The rod of an air cylinder carries the load at one end and the piston at the other, 3,000 a year, in dusty halls. Taking the outer tip as zero, the first 22 mm is a male M10 x 1.25 thread to ISO 4395, and the user needs to hold the rod with a spanner there. With the rod drawn in, the wiper begins at 28.5 mm and a 12 mm bush lies at 35.5 to 43.5 mm. The rod seal's free lip measures 11.3 mm and is slid on over the outer end. The piston, 8 mm in bore and 11.5 mm thick where it is clamped, starts at 127 mm and is held by an M8 nut 8 mm high at 10 N m. End-of-stroke blows push with 3.5 kN and pull on the nut with 2.7 kN.

Stainless 303 turns freely and keeps rust off the surface that the seal runs on. The running surface is ground to 11.96 mm for the bush and seal.

The spanner flats would cut a seal lip if they broke the full diameter. I put them, 10 mm across and 4.5 mm long, on an 11.2 mm neck that passes under the 11.3 mm lip, and a 20° cone behind them eases the seal on. The cone ends at 27.5 mm, before the wiper.

At the piston end a 7.97 mm spigot, 20.5 mm long, takes the piston and nut with 1 mm to spare. Its M8 thread is 9.8 mm long, so it starts just inside the piston and the nut can clamp. Ten newton metres gives about 6.2 kN, more than twice the pull, and 171 MPa in the thread. At the other end the weakest section is the 8.2 mm thread relief: 3500 / 52.8 = 66 MPa.

CAD program (CadQuery, mm):

```python
"""Piston rod. Threaded tip at z = 0, piston spigot at the top."""

import cadquery as cq
from math import radians, tan

STROKE = 80
EDGE_BREAK = 0.2
BARREL_LENGTH = 44.5 + STROKE
COVER_LENGTH = 10.5  # how far the rear cover reaches into the barrel
ROD_SIZE = 12
ROD_D = ROD_SIZE - 0.04
ROD_STANDOUT = 7  # shoulder ahead of the barrel when retracted
ROD_THREAD = 10  # M10 x 1.25 rod end to ISO 4395
ROD_THREAD_LENGTH = 22
RELIEF_D = 8.2
RELIEF_WIDTH = 2.65
NECK_D = 11.2  # the flats lie on a neck that passes the rod seal's free lip untouched
ROD_LEAD_ANGLE = 20  # an unbroken cone behind the flats eases the seal on
FLATS = 10
FLATS_LENGTH = 4.5
TIP_CHAMFER = 0.9
SPIGOT_SIZE = 8
SPIGOT_D = SPIGOT_SIZE - 0.03
SPIGOT_LENGTH = 20.5
HALF_LENGTH = 16
CAP_LENGTH = 6.9
MAGNET_POCKET_DEPTH = 5.4
CLAMP_FACE = 3  # where the rod's shoulder or the nut bears
BUFFER_PROUD = 1.5
POCKET_FLOOR = HALF_LENGTH - MAGNET_POCKET_DEPTH
CAP_AT = BARREL_LENGTH - COVER_LENGTH - BUFFER_PROUD
PISTON_AT = CAP_AT - CAP_LENGTH - POCKET_FLOOR
ROD_TIP = -ROD_STANDOUT - ROD_THREAD_LENGTH
ROD_SHOULDER = PISTON_AT + CLAMP_FACE - ROD_TIP
ROD_LENGTH = ROD_SHOULDER + SPIGOT_LENGTH
NECK_END = ROD_THREAD_LENGTH + FLATS_LENGTH
ROD_LEAD_SLOPE = tan(radians(ROD_LEAD_ANGLE))

collar = ROD_THREAD_LENGTH
outline = [
    (0, 0),
    (ROD_THREAD, 0),
    (ROD_THREAD, collar - RELIEF_WIDTH),
    (RELIEF_D, collar - RELIEF_WIDTH),
    (RELIEF_D, collar),
    (NECK_D, collar),
    (NECK_D, NECK_END),
    (ROD_D, NECK_END + (ROD_D - NECK_D) / 2 / ROD_LEAD_SLOPE),
    (ROD_D, ROD_SHOULDER - EDGE_BREAK),
    (ROD_D - 2 * EDGE_BREAK, ROD_SHOULDER),
    (SPIGOT_D, ROD_SHOULDER),
    (SPIGOT_D, ROD_LENGTH),
    (0, ROD_LENGTH),
]  # (diameter, z)

rod = (
    cq.Workplane("XZ")
    .polyline([(d / 2, z) for d, z in outline])
    .close()
    .revolve(360, (0, 0, 0), (0, 1, 0))
    .faces("<Z or >Z")
    .edges()
    .chamfer(TIP_CHAMFER)
)

flats = (
    cq.Workplane("XY", origin=(0, 0, collar))
    .pushPoints([((FLATS + ROD_D) / 2, 0), (-(FLATS + ROD_D) / 2, 0)])
    .rect(ROD_D, ROD_D)
    .extrude(FLATS_LENGTH)
)

result = rod.cut(flats)
```
